- Purpose: the floor and the two long walls of a hydraulic unit's oil tank, which holds 50 litres.
- Datum: the finished tank's lower left front corner, outside.
- Ends: two 3 mm steel plates, 390 wide, with outer faces at 0 and 600 along the length. Their lower corners are rounded by 6.
- Top: a rim, one sheet with those plates and bent from them with an inside radius of 3, its underside 277 up. It carries lid, motor, pump and valves, about 65 kg.
- Inside: a 3 mm baffle stands across the tank, 350 from the left end.
- Below: a sheet foot under each end.
- Oil-tight for life, with warm mineral oil inside and coolant splashes outside.
- Quantity: 60 a year.

Fewer seams mean fewer leaks, so floor and both long walls are one 3 mm DC01 sheet, laser-cut and folded into a trough. The floor's long edges are then bends, not welds. The inside radius of 3 mm makes 6 outside, which matches the end plates' corners.

The trough is 594 mm long and fits between the end plates. Its walls end 277 up, under the rim. The seams that keep the oil in thus lie on outside edges, open to the torch.

Fifty litres over 594 x 384 mm stand 219 mm deep. That leaves 55 mm of air under the rim.

The 65 kg on top would press the walls' upper edges with 640 N/(2 x 594 x 3 mm²), about 0.2 MPa. Thickness is therefore set by welding and handling, not by load. The walls' upper corners are rounded by 3 mm.

The model, in OpenSCAD:

```openscad
/* Tank, drawn at its place in the machine: the brief's datum, the finished tank's corner, lies at x 950, y 1310, z 60. */

$fn = 96;

// The room that the tank takes: x0, x1, y0, y1, z0, z1
TANK = [950, 1550, 1310, 1700, 60, 340];
TANK_T = 3;
eps = 1;

// A rectangle from the origin with its two lower corners rounded.
module round_bottom(w, h, r) {
    hull() {
        for (x = [r, w - r])
            translate([x, r]) circle(r);
        translate([0, h - r]) square([w, r]);
    }
}

// The section of a sheet bent into a trough, with the inside radius t.
module fold(w, h, t) {
    difference() {
        round_bottom(w, h, 2 * t);
        translate([t, t]) round_bottom(w - 2 * t, h, t);
    }
}

// The outline of the two walls, with their free corners rounded.
module wall_outline(w, depth, t) {
    hull() {
        translate([t, -eps]) square([w - 2 * t, eps]);
        for (x = [2 * t, w - 2 * t])
            translate([x, depth - 2 * t]) circle(t);
    }
}

// A deep box is welded from two troughs. This one is its back with two walls.
module case_back(span, t) {
    w = span[1] - span[0];
    h = span[3] - span[2];
    depth = span[5] - span[4];

    translate([span[0], span[2], span[4]])
        intersection() {
            rotate([90, 0, 90])
                linear_extrude(w) fold(h, depth, t);
            translate([0, h + eps, 0])
                rotate([90, 0, 0])
                    linear_extrude(h + 2 * eps) wall_outline(w, depth, t);
        }
}

case_back(TANK, TANK_T);
```
